Cooling air enters an instrument through a 110 × 110 mm field of slots in its flat rear cover, and this part holds a card-framed filter, 170 wide × 145 high × 10.4 mm thick (sold as 10 mm), over them. From the field's centre, two M3 threads in the cover lie 80 mm to each side and 89 mm below. The user changes the filter by hand without tools, nothing may stand more than 20 mm behind the cover, and 400 are needed a year.

The filter weighs little, so 1.21 mm DC01 sheet is enough. One laser-cut blank with two bends gives a screwed flange, a ledge and an upright face, with no welding.

The face stands 10.5 mm off the cover, which leaves the 10.4 mm filter only 0.1 mm of play as it goes in from above. The whole part reaches 11.7 mm behind the cover. Bends scatter by 0.2 mm or more, so in some holders the filter will jam. The face must stand 11 mm off the cover: that leaves 0.6 mm of play, and the part then reaches 12.2 mm, still within the 20 mm. The ledge lies 75 mm below the slot field's centre, and the face ends 5 mm below the filter's top, which leaves an edge to pull.

A 140 × 112 mm window keeps the air path open over all the slots. The sheet is 180 mm wide, 5 mm more than the filter on each side. Its ends are open, so only friction in the snug pocket holds the filter sideways. It can slide 30 mm either way from the middle before it uncovers a slot. The face needs an ear at each end, bent 8 mm towards the cover; 180 mm apart inside, the two ears stop the filter after 5 mm. Powder coating protects the cut edges.

The part in build123d (millimetres):

```python
"""Filter holder, in the instrument's coordinates: y points to the rear and z up.

The slot field's centre, on the cover's rear face, is at (170, 370.02, 375).
Most of the constants and screw places below belong to other parts of the instrument.
"""

import math
from build123d import *

UP, DOWN, FRONT, BACK, LEFT, RIGHT = (0, 0, 1), (0, 0, -1), (0, -1, 0), (0, 1, 0), (-1, 0, 0), (1, 0, 0)
CUT = Mode.SUBTRACT
THIN, SHEET, PANEL, GAUGE, PLATE = 1.21, 1.52, 1.9, 3.04, 4.76  # stock thicknesses
HALF = 370
REAR = 368.5
FLOOR = 72
SILL = 262
WALL, WALL_BACK = 90, 96.35  # the bulkhead's faces
LINER_X, RISER = (-82, 290), 20  # the wet bay's walls, and the laser supply's height over the floor
COLUMN_X = -165
BOW_Y = 5200  # the front is bowed about an upright axis here
NOSE = (-162, 341)
SPLIT = -40
WINDOW_X = {-1: (-152, SPLIT - 1), 1: (SPLIT + 1, 284)}
REED_Z = 793
HINGE_X = 360.5
HINGE_Y = -18
HINGE_Z = (440, 722)
BUTTONS = {"Power button": (-300, 153), "Tray button": (-203, 153), "Light key": (335, 223)}
LAMP_Z = (140, 153, 166)
SWITCH_Y = -135
PCB = 1.6
PANEL_HOLES, KEY_HOLES = [(x, y) for x in (-70, 70) for y in (-16, 16)], [(-22, 0), (22, 0)]
CONTROL_HOLES = [(x, y) for x in (-95, 0, 95) for y in (-75, 75)] + [(-95, 0), (95, 0)]
FILTER_X = 170
FILTER_Z = 300
ARRAY_Y, CELL_X, CELL_Z = 40, 53, 447
TIP_X = 125
DECK_X = 172
DECK_Z = 264
CARRIAGE = 42
SCREW_Z = 28
BLOCK_TOP = 58
HOME = 2
TRAVEL = {"Y": 162, "X": 98, "Z": 47, "Pump": 15}
RIDE = HOME + CARRIAGE / 2
BRIDGE_Y, BRIDGE_Z, IDLER_X, LIFT_Y = 222, FLOOR + BLOCK_TOP, 265, 178
LIFT_Z = BRIDGE_Z + PLATE + BLOCK_TOP
PUMP_X = -61
BLOCK_Y = (25, 55)
BLOCK_Z = (412, 469)
VALVE_X = -82
LOWER_Z = (313, 348)
BOTTLE_X = -140
BOTTLE_Z = 280
PIVOT_Z = 360
COIL_Z = 49
SLANT = math.sqrt(0.5)
OVEN_X = (20, 285)
OVEN_Y = 28
SPREADER_Y = 54
SPREADER_BACK = SPREADER_Y + GAUGE
LATCH = (46, 572)
PELTIER = (170, 627)
SINK_Y = 97
FAN_HOLE = 35.75
DISC = 0.6
BENCH_X = (CELL_X - 16, CELL_X + 16)
BENCH_Y = (17, 184)
BEAM_Y = WALL_BACK + 55
LASER_X = -185
LASER_Z = 650
FOLD_OFFSET = 5.5


def at(x, y, z, way=UP, across=None):
    """A place whose z axis points along way."""
    return Plane((x, y, z), x_dir=across or (BACK if way[0] else RIGHT), z_dir=way).location


def grid(xs, ys, zs, way=UP):
    return [at(x, y, z, way) for x in xs for y in ys for z in zs]


def on(bases, places):
    return [base * place for base in bases for place in places]


def sunk(places, depth):
    return on(places, [Pos(0, 0, -depth)])


def front(x):
    """y of the bowed lower front."""
    return BOW_Y - math.sqrt((BOW_Y - NOSE[0]) ** 2 - x * x)


AXES = {"Y": at(0, BRIDGE_Y + RIDE, FLOOR, UP, FRONT), "X": at(DECK_X + RIDE, BRIDGE_Y, BRIDGE_Z + PLATE, UP, LEFT),
        "Z": at(DECK_X, LIFT_Y, 178, FRONT, DOWN), "Pump": at(PUMP_X, WALL, 546, FRONT, DOWN)}
RAILS = {**AXES, "Idler": Pos(IDLER_X, 0) * AXES["Y"]}
RIDERS = {name: place * Pos(RIDE, 0) for name, place in RAILS.items()}
HINGES = {s: [at(s * HINGE_X, HINGE_Y, z, (0, 0, -s), (-s, 0, 0)) for z in HINGE_Z] for s in (-1, 1)}
LEAVES = {s: on([Pos(0, 0, 14)], HINGES[s]) for s in (-1, 1)}
SWITCHES = {name: at(x, SWITCH_Y, z, FRONT) for name, (x, z) in BUTTONS.items()}
PANEL_AT, KEY_AT = at(-251.5, SWITCH_Y + PCB, LAMP_Z[1], FRONT), SWITCHES["Light key"] * Pos(0, 0, -PCB)
CONTROL_AT = at(-230, WALL_BACK + 10, 450, BACK, LEFT)
INLET = at(-120, REAR + SHEET, 170, BACK, LEFT)
SUPPLY, LASER_SUPPLY, HV_MODULE = at(LINER_X[0] - SHEET, 250, 260, LEFT, FRONT), at(-255, 210, FLOOR + RISER), at(215, WALL_BACK, 480, BACK, LEFT)
LASER, SHUTTER = at(LASER_X, WALL_BACK, LASER_Z, BACK), at(3.3, WALL_BACK, LASER_Z, BACK)
EARTHS = [*[at(x, y, FLOOR, UP, way) for x, y, way in ((-200, 340, RIGHT), (-116, 330, FRONT), (-160, 330, FRONT), (318, 170, FRONT), (318, 295, BACK))],
          at(318, WALL_BACK, 150, BACK, DOWN), at(262, WALL_BACK, 562, BACK, LEFT), at(318, REAR - 2, 150, FRONT, DOWN)]
OVEN_EARTH = at(176, SPREADER_BACK, 564, BACK)
ANGLES = grid((-200, 310), [WALL], [FLOOR])
BLOWERS = [at(218, SPREADER_Y, 402, FRONT), at(88, SPREADER_Y, 682, FRONT, UP)]
SINK_AT, CUTOUT, PROBE = at(PELTIER[0], SINK_Y, PELTIER[1], BACK), at(150, SPREADER_BACK, 572, BACK), at(195, SPREADER_BACK, 580, BACK)
BARREL = at(CELL_X, BENCH_Y[1], CELL_Z, BACK)
FOLD = at(CELL_X, BEAM_Y, LASER_Z, (-SLANT, 0, -SLANT))
FOLD_BLOCK = at(CELL_X - FOLD_OFFSET, WALL_BACK, LASER_Z - FOLD_OFFSET)
GLANDS = [at(PUMP_X, ARRAY_Y, BLOCK_Z[1]), at(VALVE_X, ARRAY_Y, LOWER_Z[1])]
BLOCK_PINS = [at(x, BLOCK_Y[0], z, FRONT) for x, z in ((-80, 439), (-36, 429), (-108, 321), (-56, 321))]
TIES = {
    **{name: at(x, WALL_BACK, z, BACK, way) for name, x, z, way in (
        ("s1", -215, 325, DOWN), ("p1", -250, 325, DOWN), ("a1", -183, 310, DOWN), ("a2", -125, 170, DOWN), ("m1", -150, 553, RIGHT),
        ("v1", -116, 385, DOWN), ("o1", -85, 515, RIGHT), ("o2", 0, 566, RIGHT), ("o3", 62, 566, RIGHT), ("o4", 135, 534, RIGHT), ("o5", 292, 490, DOWN),
        ("d1", -80, 468, RIGHT), ("d2", 10, 346, RIGHT), ("d3", 100, 400, UP), ("d4", 270, 370, RIGHT), ("l1", -250, 553, UP), ("l2", -20, 598, RIGHT), ("l3", -20, 735, UP))},
    **{name: at(x, y, z, UP, way) for name, x, y, z, way in (
        ("p2", -250, 10, FLOOR, FRONT), ("p3", -130, -100, FLOOR, RIGHT), ("p4", 80, -100, FLOOR, RIGHT), ("p5", 270, -100, FLOOR, RIGHT),
        ("n1", -138, 262, FLOOR, FRONT), ("y1", -43, 180, FLOOR, BACK), ("a3", -66, 180, FLOOR, BACK), ("b1", -5, 285, BRIDGE_Z + PLATE, FRONT), ("b2", 75, 263, BRIDGE_Z + PLATE, RIGHT),
        ("b3", 135, 286, BRIDGE_Z + PLATE, RIGHT), ("b4", 145, 263, BRIDGE_Z + PLATE, RIGHT), ("z1", 195, 286, LIFT_Z + PLATE, LEFT), ("z2", 148, 215, LIFT_Z + PLATE, FRONT))},
    "u1": at(PANEL - HALF, 235, 400, RIGHT, UP), "u2": at(PANEL - HALF, 190, 400, RIGHT, UP), "k1": at(DECK_X + 12, 224, 278, BACK, DOWN),
}
ANCHORS = {"Floor": ("a3", "n1"), "Bridge": ("b1", "b3"), "Lift bracket": ("z1",)}  # the mounts of the travelling loops and the mains lead are also screwed down
MOTOR_HOLES = grid([-4], (-15.5, 15.5), (SCREW_Z - 15.5, SCREW_Z + 15.5), RIGHT)  # NEMA 17
EAR_HOLES, NUT_HOLES = grid([-5], (-26.5, 26.5), [6]), grid([-17.5], [0], (SCREW_Z - 8, SCREW_Z + 8), LEFT)
RIDER_HOLES, SENSOR_HOLE = grid((-10, 10), (-12.5, 12.5), [BLOCK_TOP]), [at(10, -21, 7.5)]
BRACKET_HOLES, LEAF_HOLES = grid([26.5], [13], (-21, 21), FRONT), grid((22, 35), [-8], [0], BACK)
ANGLE_HOLES = grid((-10, 10), [-25], [GAUGE]) + grid((-10, 10), [-GAUGE], [25], FRONT)
GLAND_HOLES, BLOWER_HOLES = [at(5.5, -5.5, 3), at(-5.5, 5.5, 3)], [at(-23, 14, 15), at(23, -14, 15)]
SUPPLY_HOLES, LASER_SUPPLY_HOLES = grid((-75, 75), (-25, 25), [-SHEET], DOWN), grid((-55, 55), (-100, 100), [2])
LASER_HOLES, HV_HOLES, SHUTTER_HOLES = grid((-130, 130), (-66, 66), [6]), grid((-55, 55), (-25, 25), [2]), grid([0], (-22, 22), [2])
EXHAUST_HOLES = grid((-52.5, 52.5), (-52.5, 52.5), [158 + PANEL])


def rail_holes(travel):
    count = int((CARRIAGE + travel - 12) // 40) + 1
    return [at((CARRIAGE + travel) / 2 + 40 * (i - (count - 1) / 2), 0, 5.5) for i in range(count)]


def far_end(axis):
    return AXES[axis] * Pos(CARRIAGE + TRAVEL[axis] + 10, 0)


FIX = {
    "sides": ("Button screw M4x6", grid((-345, 345), (20, 70, 345), [FLOOR + PANEL])),
    "angles": ("Button screw M4x8", on(ANGLES, ANGLE_HOLES)),
    "liner": ("Button screw M4x6", grid((LINER_X[0] - 11.5, LINER_X[1] + 11.5), (165, 285), [FLOOR + SHEET])),
    **{f"{host} anchors": ("Button screw M3x6", [TIES[name] * Pos(0, 6.3, 1.5) for name in names]) for host, names in ANCHORS.items()},
    "column": ("Button screw M4x12", grid([-335], [-SHEET], (325, 578, 765), FRONT)),
    "post": ("Button screw M4x12", grid([335], [0], (325, 578, 765), FRONT)),
    "pillars": ("Button screw M4x16", grid((-335, 335), [WALL_BACK], (325, 578, 765), BACK)),
    "column back": ("Cap screw M3x10", grid([COLUMN_X - 13], [WALL_BACK], (290, 560, 750), BACK)),
    "top": ("Button screw M4x6", grid((-335, 335), [-SHEET], [REED_Z], FRONT) + grid((-335, 335), [REAR + SHEET], [REED_Z], BACK)),
    "rear panel": ("Button screw M4x6", grid((-345, 345), [REAR + SHEET], (95, 230), BACK)),
    "rear cover": ("Button screw M4x6", grid((-345, 345), [REAR + SHEET], (275, 515, 755), BACK)),
    "filter": ("Button screw M3x6", grid((FILTER_X - 80, FILTER_X + 80), [REAR + SHEET + THIN], [FILTER_Z - 14], BACK)),
    "shelf": ("Button screw M4x6", grid((-290, -180, -50), [WALL - SHEET], [SILL - 32], FRONT)),
    "fascia": ("Button screw M4x8", grid((-350, 350), [PANEL], (100, 190), BACK)),
    "brackets": ("Button screw M4x12", on(HINGES[-1] + HINGES[1], BRACKET_HOLES)),
    **{f"leaves {s}": ("Cap screw M4x12", on(LEAVES[s], LEAF_HOLES)) for s in (-1, 1)},
    **{f"grip {s}": ("Button screw M3x6", [at(x, front(x) + 7, 274, BACK) for x in (WINDOW_X[s][0] + 22, WINDOW_X[s][1] - 22)]) for s in (-1, 1)},
    "switch boards": ("Button screw M3x6", [PANEL_AT * at(x, y, 0, DOWN) for x, y in PANEL_HOLES] + [KEY_AT * at(x, y, 0, DOWN) for x, y in KEY_HOLES]),
    "control board": ("Button screw M3x6", [CONTROL_AT * at(x, y, PCB) for x, y in CONTROL_HOLES]),
    "inlet": ("Button screw M3x8", on([INLET], grid((-20, 20), [0], [3]))),
    "earth": ("Earth stud M4x12", on(EARTHS[:5], [at(0, 0, -PLATE, DOWN)])),
    "bulkhead earth": ("Earth stud M4x12", on(EARTHS[5:7], [at(0, 0, WALL - WALL_BACK, DOWN)])),
    "panel earth": ("Earth stud M4x12", [EARTHS[7] * at(0, 0, -2 - SHEET, DOWN)]),
    "oven earth": ("Button screw M4x6", sunk([OVEN_EARTH], -0.8)),
    "supply": ("Button screw M4x6", on([SUPPLY], SUPPLY_HOLES)),
    "laser supply": ("Button screw M4x8", on([LASER_SUPPLY], LASER_SUPPLY_HOLES)),
    "hv module": ("Button screw M4x8", on([HV_MODULE], HV_HOLES)),
    "laser": ("Cap screw M4x12", on([LASER], LASER_HOLES)),
    "exhaust": ("Cap screw M4x50", on([LASER], EXHAUST_HOLES)),
    "shutter": ("Button screw M4x8", on([SHUTTER], SHUTTER_HOLES)),
    "mirror housing": ("Button screw M4x16", [FOLD_BLOCK * at(11 * s, WALL - WALL_BACK, -11 * s, FRONT) for s in (-1, 1)]),
    "mirror plate": ("Cap screw M3x12", [FOLD * Rot(0, 0, 120 * k) * at(15.5, 0, -2 - PLATE, DOWN) for k in range(3)]),  # they tip and tilt it on its O-ring
    "bench": ("Button screw M4x16", grid((CELL_X - 8, CELL_X + 8), [WALL_BACK + 10], (CELL_Z - 85, CELL_Z + 85), BACK)),
    "bench lid": ("Button screw M3x6", grid([BENCH_X[0] - SHEET], (62, 128), (CELL_Z - 42, CELL_Z + 42), LEFT)),
    "barrel": ("Cap screw M4x12", on([BARREL], grid([0], (-20, 20), [5]))),
    "block covers": ("Cap screw M3x25", grid(OVEN_X[:1], [22], [CELL_Z + z for z in (-69, -50, 50, 69)], LEFT)),
    **{f"{a} rail": ("Cap screw M3x10", on([RAILS[a]], rail_holes(TRAVEL.get(a, TRAVEL["Y"])))) for a in RAILS},
    **{f"{a} motor": ("Cap screw M3x10", on([AXES[a]], MOTOR_HOLES)) for a in AXES},
    **{f"{a} ears": ("Cap screw M4x12", on([AXES[a], far_end(a)], EAR_HOLES)) for a in AXES},
    **{f"{a} sensor": ("Cap screw M3x12", on([AXES[a]], SENSOR_HOLE)) for a in AXES},
    **{f"{a} nut": ("Cap screw M3x10", on([RIDERS[a]], NUT_HOLES)) for a in AXES},
    **{f"{a} rider": ("Cap screw M3x50", sunk(on([RIDERS[a]], RIDER_HOLES), -PLATE)) for a in ("Y", "Idler", "X", "Z")},
    "Pump rider": ("Cap screw M3x45", on([RIDERS["Pump"]], RIDER_HOLES)),
    "deck": ("Cap screw M4x12", grid((DECK_X - 22, DECK_X + 22), (45, 92), [DECK_Z - PLATE], DOWN)),
    "pump gland": ("Cap screw M3x10", on(GLANDS[:1], GLAND_HOLES)),
    "valve gland": ("Cap screw M3x10", on(GLANDS[1:], GLAND_HOLES)),
    "blocks": ("Button screw M4x8", BLOCK_PINS),
    "block pins": ("Button screw M4x12", on(BLOCK_PINS, [at(0, 0, BLOCK_Y[0] - WALL_BACK, DOWN)])),
    "lever post": ("Cap screw M3x12", grid((VALVE_X - 5, VALVE_X + 5), [WALL_BACK], [PIVOT_Z + 16], BACK)),
    "solenoid": ("Button screw M4x10", grid([VALVE_X], [WALL], (PIVOT_Z + COIL_Z - 14, PIVOT_Z + COIL_Z + 14), FRONT)),
    "bottle holder": ("Button screw M4x16", grid((BOTTLE_X - 10, BOTTLE_X + 10), [WALL_BACK], [BOTTLE_Z + 10], BACK)),
    "pump cover": ("Button screw M3x6", grid((-130, -18), [WALL - THIN], (482, 588), FRONT)),
    "tray bracket": ("Button screw M3x6", grid((-28, 2), [WALL - THIN], [372], FRONT)),
    "oven": ("Cap screw M4x12", [at(x, WALL - 6, z, FRONT) for x, z in ((30, 738), (274, 738), (30, 343), (274, 343))]),
    "spreader": ("Button screw M4x8", [at(x, SPREADER_BACK, z, BACK) for x, z in ((254, 420), (254, 660), (160, 727), (96, 500))]),
    "heat block": ("Cap screw M3x10", on([SINK_AT], grid((-15, 15), [0], [SPREADER_Y - SINK_Y], DOWN))),
    "sink": ("Cap screw M4x50", on([SINK_AT], grid((-FAN_HOLE, FAN_HOLE), (-25, 25), [SPREADER_Y - DISC - SINK_Y], DOWN))),  # they clamp the Peltier module, in thermal paste
    "sink fan": ("Cap screw M4x60", on([SINK_AT], grid((-FAN_HOLE, FAN_HOLE), (-FAN_HOLE, FAN_HOLE), [58]))),
    "sensors": ("Button screw M3x6", on([CUTOUT], grid((-12, 12), [0], [1])) + sunk([PROBE], -1)),
    "blowers": ("Cap screw M3x18", on(BLOWERS, BLOWER_HOLES)),
    "fan cover": ("Button screw M3x6", [at(x, OVEN_Y - SHEET, z, FRONT) for x, z in ((46, 668), (98, 725))]),
    "keeper": ("Button screw M3x6", grid([29], [OVEN_Y - SHEET], (LATCH[1] - 12, LATCH[1] + 12), FRONT)),
    "header": ("Thumb screw M3x10", grid((TIP_X - 53, TIP_X + 53), [OVEN_Y - 5], [340], FRONT)),
    "cell door": ("Thumb screw M3x12", [at(CELL_X, BENCH_Y[0] - 8, CELL_Z + 20, FRONT)]),
}
SEATS = {name: places for name, (_, places) in FIX.items()}
CAST_IN = {"fascia": (4, PANEL), "leaves -1": (4, 6), "leaves 1": (4, 6), "deck": (4, PLATE), "spreader": (4, GAUGE), "grip -1": (3, 2.5),
           "grip 1": (3, 2.5), "switch boards": (3, PCB), "fan cover": (3, SHEET), "keeper": (3, SHEET), "header": (3, 5)}
INSERT = {3: 5, 4: 8}
FIX |= {f"{name} inserts": (f"Insert M{m}x{INSERT[m]}", sunk(SEATS[name], depth)) for name, (m, depth) in CAST_IN.items()}
CLINCHED = {"brackets": (4, 5 + PANEL), **dict.fromkeys(("top", "rear panel", "rear cover"), (4, SHEET + PANEL)), "panel earth": (4, SHEET),
            "inlet": (3, 3 + SHEET), "filter": (3, THIN + SHEET), "column back": (3, WALL_BACK - WALL + SHEET)}
FIX |= {f"{name} nuts": (f"Clinch nut M{m}", on(SEATS[name], [at(0, 0, -depth, DOWN)])) for name, (m, depth) in CLINCHED.items()}
BONDED, TOOTHED = ("sides", "top", "rear cover", "liner", "oven earth"), 0.5
FIX |= {name: (FIX[name][0], sunk(SEATS[name], -TOOTHED)) for name in BONDED}


def outline(corners):
    """A face through corners (u, v) or (u, v, radius)."""
    with BuildSketch(mode=Mode.PRIVATE) as sketch:
        Polygon(*[c[:2] for c in corners], align=None)
        for u, v, *radius in corners:
            if any(radius):
                fillet(sketch.vertices().sort_by_distance((u, v, 0))[0], *radius)
    return sketch.face()


def slab(plane, shape, span, mode=Mode.ADD):
    """Extrudes a face or list of corners, drawn on a main plane, between two coordinates."""
    way, face = Vector(*map(abs, plane.z_dir)), outline(shape) if isinstance(shape, list) else shape
    extrude(Pos(way * min(span)) * plane.location * face, max(span) - min(span), dir=way, mode=mode)


def oblong(us, vs, r=0):
    return [(us[0], vs[0], r), (us[1], vs[0], r), (us[1], vs[1], r), (us[0], vs[1], r)]


def about(middle, size):
    return middle - size / 2, middle + size / 2


def rod(places, d, length, mode=Mode.ADD):
    """Cylinders that stand on the places; with a negative length they hang from them."""
    with Locations(*sunk(places, -length / 2)):
        Cylinder(d / 2, abs(length), mode=mode)


def drill(places, d, depth):
    rod(places, d, -depth, CUT)


def seats(*names):
    return [place for name in names for place in SEATS[name]]


def fold(plane, line, t, span, r=None):
    """Bent sheet that lies to the left of the line, with inside radius r (one thickness, if left out)."""
    r, points = r or t, [Vector(p) for p in line]
    ways = [(b - a).normalized() for a, b in zip(points, points[1:])]
    near, far = [], []
    for p, a, b in zip(points, ways[:1] + ways, ways + ways[-1:]):
        q, turn = p + Vector(-a.Y - b.Y, a.X + b.X) * t / (1 + a.dot(b)), round(a.cross(b).Z, 6)
        near.append((p.X, p.Y, turn and r + t * (turn > 0)))
        far.append((q.X, q.Y, turn and r + t * (turn < 0)))
    slab(plane, near + far[::-1], span)


y = REAR + SHEET + THIN
with BuildPart() as holder:
    fold(Plane.YZ, [(y, FILTER_Z - 22), (y, FILTER_Z - THIN), (y + 10.5, FILTER_Z - THIN), (y + 10.5, FILTER_Z + 140)], THIN, about(FILTER_X, 180))
    slab(Plane.XZ, oblong(about(FILTER_X, 140), about(FILTER_Z + 74, 112), 6), (y, y + 15), CUT)
    drill(seats("filter"), 3.4, 3)

result = holder.part
```
